This is the face half of a toy head, used indoors; a rear half meets it at y = 0. From the neck axis at the underside (z up, face toward −y), it closes round a 10 mm collar with a 6.5 mm radius flange from z 2. A rear lug on the flange, of 8.8 mm radius, must stop at 30° each way. Ear barrels, 7.2 mm in diameter and length, sit at x ±7.5, z 27.5. They swing 34° forward on trunnions at z 26.2, 4.4 mm inside and 4 mm outside. A 10 × 1 mm O-ring round the collar, let into the head's underside, brakes the neck, and a 3 × 1 mm one on each inner trunnion brakes the ear. The rear half has 2.4 mm screw holes at x ±10.3, z 13.3, in faces at y −1.8, and 6.2 mm of a 2.2 mm screw comes through. A 0.8 mm circuit board, notched round the screw bosses, rests its ends on the same faces and must be kept there. A lens 21 mm wide, with a 1 mm thick flange behind its edge, fills z 17.4 to 27.4. A 5.8 × 3.2 mm nose stem enters at y −27, z 9. An ear can push its outer bearing up with 195 N. Yearly need: 1,000,000.

A million faces with this much detail call for injection moulding, in ABS with 1.8 mm walls. Everything opens toward the seam or the face, so the mould needs no slides: its two sides meet to form the lens window and the nose slot.

The crown lies at z 30, which leaves up to 1.7 mm of roof over the 4.2 mm outer ear bore. That roof carries the 195 N and is the place to test first. The ear notches reach 4 mm forward, with a round hollow under the crown for a barrel that has swung forward.

Two ribs beside the neck have their ends cut at 30° to stop the lug. The screw bosses are 4.4 mm across with 1.8 mm pilots, 7.6 mm deep for 6.2 mm of screw. A seat 1 mm under the face takes the lens flange from inside, so the lens can't be pulled out. A 0.8 mm lip on the seam lines up the halves.

The model, in build123d:

```python
"""Head front."""

import functools
import math
from build123d import *

WALL = 1.8
DRAFT, RIB_DRAFT = 1, 0.6
RIB = 1.0  # thickness at the tip
LIP_H, LIP_PLAY, LIP_OUTSIDE = 0.8, 0.1, 0.9  # stepped joint between two halves
LEAD_IN = 0.3
FIT = 0.1
PLAY = 0.2
RING_GAP = 0.8
RING_SEAT = 1.1
PILOT_D = 1.8
PILOT_DEPTH = 9.4
BOSS_D = 4.4
HIP_Z = 22.5
NECK_Z = 59
EAR_Z = 85.2
EAR_X = 7.5
EAR_RANGE = (-29, 34)  # forward from upright, between the ends of the notch
NECK_SWING = 30
NECK_H = NECK_Z - HIP_Z
COLLAR_D = 10
FLANGE_T = 1.5
FLANGE_Z = NECK_H + WALL + PLAY
CROWN_Z, CROWN_X, CHEEK_Z, CHEEK_X, JOWL_X, HEAD_EDGE = 30, 13.3, 14.5, 17.3, 12.5, 2.2
FACE_R, FACE_CENTRE = 55, (0, 41.2, 3)
HEAD_FACETS = [
    ((0, 0, CROWN_Z), (5, 0, CROWN_Z), (0, -10, CROWN_Z - 0.3)),  # crown
    ((0, 0, 0), (5, 0, 0), (0, -10, 0.2)),  # underside
    ((CROWN_X, 0, CROWN_Z), (CHEEK_X, 0, CHEEK_Z), (CHEEK_X - 0.2, -5, CHEEK_Z)),  # temple
    ((JOWL_X, 0, 0), (CHEEK_X, 0, CHEEK_Z), (CHEEK_X - 0.2, -5, CHEEK_Z)),  # side of the jaw
]
FACE_FACETS = [
    ((12, -5.4, 30), (17.2, -3, 14.5), (12.4, -11.8, 11)),  # cheek
    ((16.4, -3.5, 12), (11.6, -12, 9), (11.8, -3.6, 0)),  # jowl
    ((11, -11.6, 6), (11, -5.2, 0), (5, -10, 0)),  # jaw
    ((0, -10.3, 0), (5, -10.3, 0), (0, -14, 5)),  # chin
]
NAPE_Y = 12.5
NAPE_FACETS = [
    ((0, NAPE_Y, 0), (5, NAPE_Y, 0), (0, NAPE_Y, 5)),
    ((0, 8, CROWN_Z), (5, 8, CROWN_Z), (0, NAPE_Y, 23)),
    ((12, 6, 30), (17, 5, 14.5), (10, NAPE_Y, 14.5)),
]
MUZZLE_ROOT, MUZZLE_TIP, MUZZLE_EDGE = (-8, 12.8, 16.4, 2), (-27, 5.7, 13.6, 4.5), 1.8  # y, half width, top, bottom
WHISKERS, WHISKER_D, WHISKER_DEPTH = (4, -16, -38), 1, 0.3  # degrees round the muzzle, from level
NOSE_STEM = (5.8, 3.2)
NOSE_Z = (MUZZLE_TIP[2] + MUZZLE_TIP[3]) / 2
VISOR_CORNER, VISOR_ARCH, VISOR_SHOULDER, VISOR_TOP, VISOR_R = (10.6, 17.4), 19.7, (9.2, 26.9), 27.4, 2.8
WINDOW_Y = -4
VISOR_SEAT, VISOR_FLANGE = 1, 1  # depth of the seat under the face, and the flange's width and thickness
EAR_H = EAR_Z - NECK_Z
NOTCH_FRONT, NOTCH_REAR = 4, 5.4
BEARING_FRONT_Z, BEARING_REAR_Z = 27.5, 22.4  # undersides of the ears' bearings
HEAD_SCREW_X = 10.3
BOARD_Y = -1.8
CELL_Z = 13.3
HEAD_SCREWS = [(HEAD_SCREW_X, BOARD_Y, CELL_Z), (-HEAD_SCREW_X, BOARD_Y, CELL_Z)]
BOARD_T = 0.8
BOARD_LEDGE = 0.9
BARREL_D = 7.2
BARREL_L = 7.2
EAR_DROP = 1.3  # the trunnions lie this far under the barrel's middle, which leaves a thick roof over them
OUTER_D = 4
OUTER_L = 1.8
INNER_D = 4.4
END_PLAY = 0.1


def slope(degrees):
    return math.tan(math.radians(degrees))


def behind(facets):
    """The same facets on the other side of the seam."""
    return [[(x, -y, z) for x, y, z in facet] for facet in facets]


def planes(facets):
    """Each facet and its mirror image, as planes that face outward."""
    for facet in facets:
        for side in (1,) if facet[0][0] == 0 else (1, -1):
            a, b, c = (Vector(side * x, y, z) for x, y, z in facet)
            normal = (b - a).cross(c - a).normalized()
            yield Plane(a, z_dir=normal if normal.dot(a - Vector(0, 0, 12)) > 0 else -normal)


def across(y):
    """The sketch plane (x, z) at y; its normal points to the front."""
    return Plane.XZ.offset(-y)


def drafted(outline, plane, height, edge=0.0, angle=DRAFT):
    """Pads on a plane that narrow by their draft, with a radius round their tops."""
    pads = []
    for island in outline.faces():
        with BuildPart() as pad:
            extrude(island, height, dir=(0, 0, 1))
            draft([face for face in pad.faces() if abs(face.normal_at().Z) < 0.5], Plane.XY, angle)
            if edge:
                fillet(pad.edges().group_by(Axis.Z)[-1], edge)
        pads.append(pad.solid().moved(plane.location))
    return pads


def standing(tips, side, y, reach=18):
    """Ribs or bosses of a front (-1) or rear (1) shell: their tips, a sketch in x and z, lie at y, and they thicken toward the wall."""
    with BuildSketch() as roots:
        add(tips)
        offset(amount=reach * slope(RIB_DRAFT), kind=Kind.INTERSECTION)
    return drafted(roots.sketch, Plane((0, y + side * reach, 0), x_dir=(side, 0, 0), z_dir=(0, -side, 0)), reach, angle=RIB_DRAFT)


def circles(points, d):
    with BuildSketch() as sketch:
        with Locations(*points):
            Circle(d / 2)
    return sketch.sketch


def boxes(*spans, mirrored=False):
    """Rectangles (x0, x1, z0, z1), and their mirror images if asked."""
    with BuildSketch() as sketch:
        for x0, x1, z0, z1 in spans:
            with Locations(*[(side * (x0 + x1) / 2, (z0 + z1) / 2) for side in ((1, -1) if mirrored else (1,))]):
                Rectangle(x1 - x0, z1 - z0)
    return sketch.sketch


def lip(body, side, below=100):
    """The stepped joint of two shells: the front's lip (-1), or the rear's rebate (1) that takes it."""
    with BuildPart() as step:
        outline = section(body(-1, LIP_OUTSIDE + LIP_PLAY * (side < 0)), Plane.XZ, mode=Mode.PRIVATE)
        extrude(outline, LIP_H + PLAY * (side > 0), dir=(0, 1, 0))
        split(bisect_by=Plane.XY.offset(below + side * LIP_PLAY), keep=Keep.BOTTOM)
    return step.part


def half_bore(plane, d, side, length):
    """A bore on the seam, along the plane's normal, that also clears the lip; the plane's y points to the rear."""
    with BuildPart() as bore:
        with BuildSketch(plane):
            Circle(d / 2)
            Rectangle(d + 2 * PLAY, 2, align=(Align.CENTER, Align.MIN if side < 0 else Align.MAX))
        extrude(amount=length)
    return bore.part


def bosses(screws, d, side, past=0.0):
    """A round boss for each screw in the front (-1) or rear (1) shell, whose tip lies `past` behind where the two meet."""
    return [boss for x, y, z in screws for boss in standing(circles([(x, z)], d), side, y + past)]


def pilot_hole(depth, d=PILOT_D):
    """A pilot hole with its lead-in, from z = 0 down."""
    with BuildPart() as hole:
        with BuildSketch(Plane.XZ):
            Polygon((0, 0), (0, -depth), (d / 2 - depth * slope(RIB_DRAFT), -depth), (d / 2, -LEAD_IN), (d / 2 + LEAD_IN, 0), align=None)
        revolve(axis=Axis.Z)
    return hole.part


@functools.cache
def skull_body(side, inset=0.0):
    """The solid front (-1) or rear (1) of the head without its muzzle, smaller all round by inset; it runs on past the seam."""
    with BuildPart() as body:
        with Locations((0, side * 10, 15)):
            Box(50, 26, 40)
        if side < 0:
            with Locations(FACE_CENTRE):
                Sphere(FACE_R - inset, mode=Mode.INTERSECT)
        for plane in planes(HEAD_FACETS + FACE_FACETS if side < 0 else behind(HEAD_FACETS) + NAPE_FACETS):
            split(bisect_by=plane.offset(-inset), keep=Keep.BOTTOM)
        fillet([edge for edge in body.edges() if side * edge.center().Y > -2.9], HEAD_EDGE - inset)
    return body.part


def muzzle_point(row, degrees):
    y, half, top, bottom = row
    return Vector(half * math.cos(math.radians(degrees)), y, (top + bottom) / 2 + (top - bottom) / 2 * math.sin(math.radians(degrees)))


@functools.cache
def muzzle_body(inset=0.0):
    """An oval cone with a round tip, smaller all round by inset; its outside has three whisker grooves on each cheek."""
    with BuildPart() as body:
        for y, half, top, bottom in (MUZZLE_ROOT, MUZZLE_TIP):
            with BuildSketch(across(y + inset)):
                with Locations((0, (top + bottom) / 2)):
                    Ellipse(half - inset * 0.75, (top - bottom) / 2 - inset * 0.9)
        loft(ruled=True)
        fillet(body.faces().sort_by(Axis.Y)[0].edges(), max(MUZZLE_EDGE - inset, 0.4))
        for angle in WHISKERS if not inset else ():
            for degrees in (angle, 180 - angle):
                root, tip = muzzle_point(MUZZLE_ROOT, degrees), muzzle_point(MUZZLE_TIP, degrees)
                out = (tip - root).cross(muzzle_point(MUZZLE_TIP, degrees + 1) - tip).normalized()
                out *= math.copysign(WHISKER_D / 2 - WHISKER_DEPTH, out.X * tip.X)
                with Locations(Plane((root + tip) / 2 + out, z_dir=tip - root)):
                    Cylinder(WHISKER_D / 2, (tip - root).length + 2, mode=Mode.SUBTRACT)
    return body.part


def visor_outline(inset=0.0):
    """The window as seen from the front: an arched trapezoid."""
    (x0, z0), (x1, z1) = VISOR_CORNER, VISOR_SHOULDER
    with BuildSketch() as outline:
        with BuildLine():
            ThreePointArc((-x0, z0), (0, VISOR_ARCH), (x0, z0))
            SagittaArc((x0, z0), (x1, z1), -0.2)
            ThreePointArc((x1, z1), (0, VISOR_TOP), (-x1, z1))
            SagittaArc((-x1, z1), (-x0, z0), -0.2)
        make_face()
        if inset:
            offset(amount=-inset, kind=Kind.INTERSECTION)
        fillet(outline.vertices().sort_by(Axis.Y)[-2:], VISOR_R - inset)
        fillet(outline.vertices().sort_by(Axis.Y)[:2], 0.6)
    return outline.sketch


def visor_flange(play=0.0):
    """The flange round the visor's sides and lower edge, as seen from the front."""
    with BuildSketch() as flange:
        add(visor_outline(-VISOR_FLANGE - play))
        add(boxes((-VISOR_CORNER[0] - play, VISOR_CORNER[0] + play, VISOR_CORNER[1] - 0.6 - play, VISOR_TOP - 1.2 + play)), mode=Mode.INTERSECT)
    return flange.sketch


def head_openings(side):
    """The notches for the ears' barrels, and the half bore for the neck collar with the seat of its ring."""
    inner, outer, under = EAR_X - BARREL_L / 2 - END_PLAY, EAR_X + BARREL_L / 2 + END_PLAY, EAR_H + EAR_DROP - BARREL_D / 2 - 2 * PLAY
    with BuildPart() as openings:
        add(drafted(boxes((inner, outer, under, CROWN_Z + 2), mirrored=True), Plane((0, 0, 0), x_dir=(-side, 0, 0), z_dir=(0, side, 0)),
                    NOTCH_FRONT if side < 0 else NOTCH_REAR, angle=RIB_DRAFT))
        if side < 0:  # room under the crown for a barrel that has swung forward
            with Locations((EAR_X, 0, EAR_H), (-EAR_X, 0, EAR_H)), Locations(Rot(EAR_RANGE[1], 0, 0) * Pos(0, 0, EAR_DROP)):
                Cylinder(BARREL_D / 2 + PLAY, BARREL_L + END_PLAY, rotation=(0, 90, 0))
        add(half_bore(Plane.XY.offset(-2), COLLAR_D + PLAY, side, WALL + 2.5))
        add(half_bore(Plane.XY.offset(-2), COLLAR_D + 2 * RING_GAP, side, RING_SEAT + 2))
    return openings.part


def trunnion_bores():
    with BuildPart() as bores:
        with Locations((0, 0, EAR_H)):
            Cylinder((OUTER_D + PLAY) / 2, 2 * (EAR_X + OUTER_L + END_PLAY) + BARREL_L, rotation=(0, 90, 0))
            chamfer(bores.edges().filter_by(GeomType.CIRCLE), LEAD_IN)
            Cylinder((INNER_D + PLAY) / 2, 2 * EAR_X, rotation=(0, 90, 0))
    return bores.part


def on_face(outline, low, high):
    """A slab of the face's curve under a front view's outline, from low to high above the face, with the window's draft."""
    with BuildPart() as slab:
        add(drafted(outline, across(WINDOW_Y), 10))
        with Locations(FACE_CENTRE):
            Sphere(FACE_R + high, mode=Mode.INTERSECT)
            Sphere(FACE_R + low, mode=Mode.SUBTRACT)
    return slab.part


inner, outer = EAR_X - BARREL_L / 2, EAR_X + BARREL_L / 2
with BuildPart() as fittings:
    add(bosses(HEAD_SCREWS, BOSS_D, -1))
    # A rib beside each boss keeps the board's ends on the rear's bosses.
    add(standing(boxes((HEAD_SCREW_X - BOSS_D / 2 - BOARD_LEDGE, HEAD_SCREW_X, CELL_Z - RIB / 2, CELL_Z + RIB / 2), mirrored=True), -1, BOARD_Y - BOARD_T - FIT))
    add(standing(boxes((-inner, inner, BEARING_FRONT_Z, CROWN_Z), (outer, CHEEK_X, EAR_H - OUTER_D / 2 + FIT, CROWN_Z), mirrored=True), -1, 0))
    # The ends of these two ribs stop the lug on the neck collar.
    with BuildPart(mode=Mode.PRIVATE) as stops:
        add(standing(boxes((5.9, 7.6, 0, FLANGE_Z + FLANGE_T - NECK_H), mirrored=True), -1, 0))
        for side in (1, -1):
            split(bisect_by=Plane((0, 0, 0), z_dir=(side * slope(NECK_SWING), 1, 0)), keep=Keep.BOTTOM)
    add(stops.part)
    add(skull_body(-1, WALL / 2) + muzzle_body(WALL / 2), mode=Mode.INTERSECT)
with BuildPart() as front:
    add(skull_body(-1))
    split(bisect_by=Plane.XZ, keep=Keep.TOP)
    add(muzzle_body())
    add(lip(skull_body, -1, BEARING_REAR_Z - PLAY))
    add(skull_body(-1, WALL), mode=Mode.SUBTRACT)
    add(muzzle_body(WALL), mode=Mode.SUBTRACT)
    add(drafted(visor_outline(), across(WINDOW_Y), 10), mode=Mode.SUBTRACT)
    add(on_face(visor_flange(FIT), -WALL - 1, -VISOR_SEAT), mode=Mode.SUBTRACT)
    with BuildSketch(across(MUZZLE_TIP[0] + WALL)):
        with Locations((0, NOSE_Z)):
            SlotOverall(NOSE_STEM[0] + 2 * FIT, NOSE_STEM[1] + 2 * FIT)
    extrude(amount=WALL, mode=Mode.SUBTRACT)
    add(fittings.part)
    add(head_openings(-1), mode=Mode.SUBTRACT)
    add(trunnion_bores(), mode=Mode.SUBTRACT)
    with Locations(*HEAD_SCREWS):
        add(pilot_hole(PILOT_DEPTH + BOARD_Y), rotation=(-90, 0, 0), mode=Mode.SUBTRACT)

result = front.part
```
